- One side of a yoke that turns a submarine's two stern planes together; this side also takes the drive link. Positions are from the planes' axis, seen from the side.
- Stock: 25 mm, with an 8 × 7 × 28 mm key. It enters from outboard and ends 54 mm from the vehicle's centreline; at 87 mm it has a shoulder, and is 35 mm thick from there on.
- Cross bar to the other side: 22 mm round 316, joined for good to the inboard face, 42.1 mm aft and 55.9 mm below the axis. That face lies 53 mm from the centreline.
- Link: on the inboard face, 70 mm straight below the axis, on a shoulder screw with a 16 mm M10 thread.
- Swing: ±25°. Walls lie 80 mm aft, 90 mm below and 90 mm outboard of the centreline. The last two meet in a corner of 15 mm radius, and the flange of the stock's bush, 47 mm across, stands 2 mm in from the outboard wall.
- Torque: up to 236 Nm from the link, half of it passed to the other side.
- Sea water; 6 a year.

Three points have to be joined: stock, bar and link pin. The outline is a belt round three circles of 22.5, 13 and 11 mm radius. When it swings, the bar's corner reaches 75 mm aft, 5 mm short of the wall, and nothing reaches lower than 83 mm. The lower outboard edge passes the rounded corner between the walls with 1.4 mm to spare.

It is 34 mm thick, which takes it out to the stock's shoulder, 1 mm short of the bush and 3 mm short of the wall, and holds the key's full length. Half the torque, 118 Nm, puts 9.4 kN on that key.

I mill it from 316 plate, which welds to the bar without a change of metal. The bar's end has a 2 mm ledge round it. The stock's hole and keyway are finished after welding, in line with the other side, because weld shrinkage would otherwise bind the stocks. The keyway faces aft, and an M6 set screw enters from the front.

The model, in CadQuery:

```python
"""Tiller cheek. x runs forward and y up from the planes' axis; z runs outboard from the inboard face."""

import math
import cadquery as cq

STOCK_END_D = 25
STOCK_ZS = (54, 87, 350)
CHEEK_Y = 53
YOKE_BAR_ANGLE = 53
TAIL_TILLER_R = 70
HUB_WALL = 10
EYE_R = 13
KEYS = {17: (5, 5, 3), 25: (8, 7, 4), 30: (8, 7, 4), 35: (10, 8, 5), 45: (14, 9, 5.5)}


def sin(angle):
    return math.sin(math.radians(angle))


def cos(angle):
    return math.cos(math.radians(angle))


def hub_keyway(shaft):
    """Width of a hub's keyway, and the distance of its roof from the axis."""
    width, height, depth = KEYS[shaft]
    return width, shaft / 2 - depth + height + 0.3


def round_outline(*circles):
    """What a belt laid round circles (x, y, radius) encloses; they are listed anticlockwise."""
    pairs = list(zip(circles, circles[1:] + circles[:1]))
    normals = [math.degrees(math.atan2(b[1] - a[1], b[0] - a[0]) - math.acos((a[2] - b[2]) / math.dist(a[:2], b[:2]))) for a, b in pairs]
    rim = lambda circle, angle: (circle[0] + circle[2] * cos(angle), circle[1] + circle[2] * sin(angle))
    outline = cq.Workplane("XY").moveTo(*rim(circles[0], normals[-1]))
    for i, (circle, before, after) in enumerate(zip(circles, normals[-1:] + normals, normals)):
        if i:
            outline = outline.lineTo(*rim(circle, before))
        outline = outline.threePointArc(rim(circle, before + (after - before) % 360 / 2), rim(circle, after))
    return outline.close()


CHEEK_T, CHEEK_HUB = STOCK_ZS[1] - CHEEK_Y, (0, 0, STOCK_END_D / 2 + HUB_WALL)
YOKE_BAR_AT = (-TAIL_TILLER_R * cos(YOKE_BAR_ANGLE), -TAIL_TILLER_R * sin(YOKE_BAR_ANGLE))

part = (
    round_outline(CHEEK_HUB, (*YOKE_BAR_AT, EYE_R), (0, -TAIL_TILLER_R, EYE_R - 2))
    .extrude(CHEEK_T)
    .faces(">Z")
    .workplane(origin=(0, 0, CHEEK_T))
    .hole(STOCK_END_D)
    .pushPoints([(0, -TAIL_TILLER_R)])
    .hole(10)
)

# M6 set screw, from the front of the hub into the bore
set_screw = (
    cq.Workplane("YZ", origin=(CHEEK_HUB[2] + 1, 0, CHEEK_T / 2))
    .circle(6 / 2)
    .extrude(-(HUB_WALL + 3))
)

width, roof = hub_keyway(STOCK_END_D)
keyway = cq.Workplane("XY", origin=(-roof, 0, -1)).box(roof, width, CHEEK_T + 2, centered=(False, True, False))

result = part.cut(set_screw).cut(keyway)
```
